This is the floor of a six-armed drone's hub, and it ties arms and legs together. We need 300 a year. All positions are in mm from the hub's centre, with the front toward -y.

- Six arm clamps, every 60 degrees from +x. Each has M4 bolts at radii 78.5, 100.5 and 122.5, 24.5 either side of the arm's line, and 6 mm pegs on that line at 89.5 and 111.5.
- Four leg sockets at (±111, -55) and (±111, 67), each with M4 bolts at ±13.3 both ways.
- M3 screws at (±35, ±20), (±144, ±32), (0, 94) and (0, 112).
- Cable grommets: 44 mm at the centre, 22 mm at (0, ±72).
- It must cover a shell opening with corners (±133, ±40), (±131, ±86), (±92, ±88), (±88, ±104.5) and (±34, 131).
- Each arm brings up to 166 N m. A second plate lies 48 mm above.
- Spray mist and dust.

The arm's moment reaches the two plates as a push and a pull in their planes. With 51 mm between mid-planes, that is 166 / 0.051 = 3.3 kN. A flat sheet carries this well, so I rout the plate from 3 mm carbon and epoxy. The lay-up is quasi-isotropic because the arms pull in six directions. Across a 60 mm strip at one arm, less the holes of two bolts and a peg, the stress is about 25 MPa against the sheet's 400 MPa.

The outline is 300 x 272 mm with 5 mm corners, and it laps the shell's opening all round, so the plate also closes the floor. Clearance holes are 4.5 mm for the 52 M4 bolts and 3.4 mm for the ten M3 screws. The peg holes are 6 mm without added clearance, because the pegs set each arm's direction. Every feature goes straight through, so the router needs no second side.

The model, in CadQuery:

```python
"""Lower plate."""

import math
import cadquery as cq

CLEAR = {3: 3.4, 4: 4.5, 5: 5.5, 6: 6.6}  # clearance holes, ISO 273 medium
ARMS = 6
PLATE_T = 3
LOWER_PLATE = [(150, 38), (132, 92), (96, 106), (36, 136)]  # a quarter of the outline
PLATE_CORNER = 5
LOWER_WINDOW = 44
LOOM_HOLES = [(0, -72), (0, 72)]
LOOM_HOLE_D = 22
ROOT_MID = 100.5
ROOT_PITCH = 22
ROOT_BOLT = 24.5
PLATE_PEG = 6
BOARD_POSTS = (35, 20)
MAIN_Y = 108
MAIN_SCREWS = (-14, 4)
SKIRT_SCREWS = (144, 32)
LEG_X = 108
LEG_Y = (-55, 67)
LEG_SCREW = (3, 13.3)


def sin(angle):
    return math.sin(math.radians(angle))


def cos(angle):
    return math.cos(math.radians(angle))


def four(x, y):
    return [(x, y), (-x, y), (-x, -y), (x, -y)]


def mirrored(quarter):
    """A whole outline from its first quarter, anticlockwise."""
    half = quarter + [(-x, y) for x, y in reversed(quarter)]
    return half + [(-x, -y) for x, y in half]


ARM_ANGLES = [360 / ARMS * k for k in range(ARMS)]
ROOT_PEGS = [(-ROOT_PITCH / 2, 0), (ROOT_PITCH / 2, 0)]
ROOT_BOLTS, CLAMP_BOLTS, PEG_HOLES = ([((ROOT_MID + r) * cos(a) - t * sin(a), (ROOT_MID + r) * sin(a) + t * cos(a)) for a in ARM_ANGLES for r, t in points]
                                      for points in (four(ROOT_PITCH, ROOT_BOLT), [(0, -ROOT_BOLT), (0, ROOT_BOLT)], ROOT_PEGS))
LEG_POSTS = [(side * (LEG_X + LEG_SCREW[0]), y) for side in (1, -1) for y in LEG_Y]
LEG_SCREWS = [(x + u, y + v) for x, y in LEG_POSTS for u, v in four(LEG_SCREW[1], LEG_SCREW[1])]
SUPPLY_SCREWS = [(0, MAIN_Y + y) for y in MAIN_SCREWS]


plate = (
    cq.Workplane("XY")
    .polyline(mirrored(LOWER_PLATE))
    .close()
    .extrude(PLATE_T)
    .edges("|Z")
    .fillet(PLATE_CORNER)
)
for points, d in (([(0, 0)], LOWER_WINDOW), (LOOM_HOLES, LOOM_HOLE_D), (ROOT_BOLTS + CLAMP_BOLTS + LEG_SCREWS, CLEAR[4]), (PEG_HOLES, PLATE_PEG),
                  (four(*SKIRT_SCREWS) + four(*BOARD_POSTS) + SUPPLY_SCREWS, CLEAR[3])):
    plate = plate.faces(">Z").workplane(origin=(0, 0, PLATE_T)).pushPoints(points).hole(d)

result = plate
```
